A suction fan of about 30 kg sits on top of a sheet-metal filter box and must come off for filter changes. You design the rim on the box that it bolts to. Datum: the box's middle in plan.

- The box's outer faces: x = ±150 and y = -168.5, in 3 mm sheet. At the back, a wall forbids anything beyond y = 171.5.
- The fan's base is 8 mm thick and takes four M8 x 16 bolts at x = ±169, y = -172.5 and 155.5.
- Four filters with round flanges of 124, at x = ±70 and y = ±80, are lifted out through the rim.
- The fan draws up to 50 mbar, and leaks would waste it.

It stands outdoors on a shaking machine. We make 40 a year.

The rim has to be flat, stiff and threaded, which 3 mm sheet can't offer. I take 8 mm S235 plate, laser-cut and tapped. A 16 mm bolt passes the fan's 8 mm base and fills the remaining 8 mm of thread, a full diameter.

The bolts lie outside the box walls, so the tapped holes open into free air and not into the suction space. The outline follows them: 370 x 360 mm with 12 mm corners, ending at y = 171.5 against the rear limit.

The opening is 292 x 323 mm. The filters' flanges reach x = 132 and y = 142, and the opening's edges lie at 146 and 161.5, so they lift out freely once the blow tubes above them are removed. At the sides it also covers the walls' upper edges, where the weld goes.

I seal the joint with an unbroken 3 mm bead of non-hardening sealant round the opening, inside the bolts. Bare steel wouldn't do: the bolts are 338 and 328 mm apart, and if welding leaves a gap of only 0.2 mm under the fan's base, the opening's edge of 1230 mm leaks through about 250 mm². The bead squeezes flat, so the bolts keep their 8 mm of thread. It lets the fan come off again; each time the fan goes back on, the old sealant is scraped off and a new bead laid. At the back, where the rim is only 10 mm wide, the bead runs along its middle.

CAD program (build123d, mm):

```python
"""Bin flange."""

import math
from build123d import *

SKIN = 3
BIN_W = 300
BIN_DEEP = 337
BIN_FLANGE, BIN_FLANGE_T, BIN_FLANGE_BOLTS = (370, 360), 8, (338, 328)


def outline(corners):
    """A face through corners (x, y) or (x, y, radius)."""
    points, arcs, ends = [Vector(c[0], c[1]) for c in corners], [], []
    for k, (corner, p) in enumerate(zip(corners, points)):
        r = corner[2] if len(corner) > 2 else 0
        back, on = (points[k - 1] - p).normalized(), (points[(k + 1) % len(points)] - p).normalized()
        half = math.radians(back.get_angle(on)) / 2
        reach = r / math.tan(half) if r else 0
        ends.append((p + back * reach, p + on * reach))
        if r:
            arcs.append(Edge.make_three_point_arc(ends[-1][0], p + (back + on).normalized() * (r / math.sin(half) - r), ends[-1][1]))
    lines = [Edge.make_line(a[1], b[0]) for a, b in zip(ends, ends[1:] + ends[:1]) if (a[1] - b[0]).length > 1e-6]
    face = Face(Wire(arcs + lines))
    return face if face.normal_at().Z > 0 else -face


def oblong(xs, ys, r=0):
    return outline([(xs[0], ys[0], r), (xs[1], ys[0], r), (xs[1], ys[1], r), (xs[0], ys[1], r)])


def span(size, middle=0):
    return middle - size / 2, middle + size / 2


def grid(dx, dy, x=0, y=0):
    return [(u, v) for u in span(dx, x) for v in span(dy, y)]


def holes(d, points):
    """Round holes in the sketch at hand."""
    with Locations(*points):
        Circle(d / 2, mode=Mode.SUBTRACT)


FLANGE_BOLTS = grid(*BIN_FLANGE_BOLTS, 0, BIN_DEEP / 2 + SKIN - BIN_FLANGE[1] / 2)

with BuildPart() as plate:
    with BuildSketch():
        add(oblong(span(BIN_FLANGE[0]), (BIN_DEEP / 2 + SKIN - BIN_FLANGE[1], BIN_DEEP / 2 + SKIN), 12))
        RectangleRounded(BIN_W - 2 * SKIN - 2, BIN_DEEP - 2 * SKIN - 8, 6, mode=Mode.SUBTRACT)  # a 3 mm bead of sealant goes round it, inside the bolts
        holes(8, FLANGE_BOLTS)
    extrude(amount=BIN_FLANGE_T)

result = plate.part
```
